Please design the removable front of an outdoor meter box. It keeps rain out and holds the meter in, after the ringless pattern of ANSI C12.7.

Datum: the plane of the box's front edges, at the middle of its lower edge; x right, y up, z forward.

- Meter: centre (63.5, 487), with a round flange of 176.5 mm seated at z -0.5. Its body comes out through the cover.
- Box: 374 mm wide outside down to z -12, then widening to 381.
- Roof: its front skirt hangs down to y 746, with its inner face at z 4.5. The cover's top tucks in behind it, between side skirts that hang as low and are 381 mm apart inside.
- Tongue: 34 mm wide at x 0, from y 0 to 1.5, reaching z 7.5. It carries the cover's weight, and the cover swings in over it.
- Latch: turns on a rivet with a 4 mm shank at (31, 1.5).

Nothing may stand beyond z 25. One person lifts it off, so allow 3.5 kg. We build 15,000 a year.

The cover has to trap the meter's flange and still lift off by hand. A 166.5 mm opening laps the flange by (176.5 - 166.5) / 2 = 5 mm all round. A collar raises that rim by 9 mm to make room for the flange, and its wall slopes so that it can be drawn.

The sheet is 1.5 mm galvanised steel DX51D. With 0.287 m² left after the opening, it weighs 0.287 x 1.5 x 7.85 = 3.4 kg; 2 mm would weigh 4.5 kg. Collar and side flanges are drawn in one tool, the holes are pierced afterwards so that the draw can't distort them, and the piece is powder coated.

The side flanges are 14 mm deep and 377 mm apart inside, which leaves 1.5 mm beside the box. The top edge, at y 756, goes 10 mm up behind the roof's skirt.

At the bottom, a 36 x 2.8 mm slot takes the tongue. Its upper edge rests on the tongue, and 1.3 mm below leaves room to swing in. The latch rivet gets a 4.1 mm hole.

CAD program (build123d, mm):

```python
"""Cover."""

from build123d import *

SHEET = 1.5
COVER_W, COVER_DROP, COVER_TOP, COVER_FLANGE = 380, 5.5, 756, 14
METER_X, METER_Y = 63.5, 487
OPENING, COLLAR_H, COLLAR_FOOT_R, COLLAR_TOP_R = 166.5, 9, 95, 90.5  # ANSI C12.7 ringless cover, over a 176.5 meter flange
TONGUE_W = 34
COVER_SLOT = (-TONGUE_W / 2 - 1, TONGUE_W / 2 + 1, -1.3, SHEET)
LATCH_X = 31
LATCH_Y = SHEET
LATCH_RIVET = dict(head=(10, 1.8), shoulder=(6, 1.6), shank=(4, SHEET), tail=(6, 1.2))
RIVET_HOLE = LATCH_RIVET["shank"][0] + 0.1


def strip(points, thickness, radius=None):
    """Section of bent sheet along a centre line, with this inside radius."""
    line, radius = [Vector(p) for p in points], radius or thickness
    normals = [Vector(a.Y - b.Y, b.X - a.X).normalized() for a, b in zip(line, line[1:])]
    mitres = [(a + b) * (thickness / 2 / (1 + a.dot(b))) for a, b in zip(normals[:1] + normals, normals + normals[-1:])]
    left, right = ([p + m * side for p, m in zip(line, mitres)] for side in (1, -1))
    with BuildSketch(mode=Mode.PRIVATE) as section:
        Polygon(*right, *reversed(left), align=None)
        for i in range(1, len(line) - 1):
            inner, outer = (left, right) if normals[i - 1].cross(normals[i]).Z > 0 else (right, left)
            fillet(section.vertices().sort_by_distance(inner[i])[0], radius)
            fillet(section.vertices().sort_by_distance(outer[i])[0], radius + thickness)
    return section.sketch


def area(x0, x1, y0, y1, radius=0):
    """A rectangle between these limits."""
    return outline([(x0, y0), (x1, y0), (x1, y1), (x0, y1)], radius)


def outline(points, radius=0):
    """A polygon with rounded corners."""
    with BuildSketch(mode=Mode.PRIVATE) as face:
        Polygon(*points, align=None)
        if radius:
            fillet(face.vertices(), radius)
    return face.sketch


def both_sides(half):
    """Points of one half, followed by their mirror image."""
    return [*half, *[(-x, y) for x, y in reversed(half)]]


def pad(face, axis, start, end, mode=Mode.ADD, taper=0):
    """Arguments to extrude a face along an axis; it is drawn in y-z, x-z or x-y."""
    plane, sign = {"x": (Plane.YZ, 1), "y": (Plane.XZ, -1), "z": (Plane.XY, 1)}[axis]
    return dict(to_extrude=plane.offset(sign * start) * face, amount=sign * (end - start), mode=mode, taper=taper)


def cut(face, axis, start, end, taper=0):
    return pad(face, axis, start, end, Mode.SUBTRACT, taper)


pierced = True

side, mid, rim = (COVER_W - SHEET) / 2, SHEET / 2, COLLAR_FOOT_R + 6
collar = strip([(0, mid + COLLAR_H), (COLLAR_TOP_R, mid + COLLAR_H), (COLLAR_FOOT_R, mid), (rim, mid)], SHEET, 1.5 * SHEET)
with BuildPart() as cover:
    extrude(**pad(strip(both_sides([(side, SHEET - COVER_FLANGE), (side, mid)]), SHEET), "y", -COVER_DROP, COVER_TOP))
    with Locations((METER_X, METER_Y)):
        Hole(rim)
    revolve(Pos(METER_X, METER_Y) * (Plane.XZ * collar), Axis((METER_X, METER_Y, 0), (0, 0, 1)))
    if pierced:
        with Locations((METER_X, METER_Y)):
            Hole(OPENING / 2)
        with Locations((LATCH_X, LATCH_Y)):
            Hole(RIVET_HOLE / 2)
        extrude(**cut(area(*COVER_SLOT, 0.8), "z", 0, SHEET))

result = cover.part
```
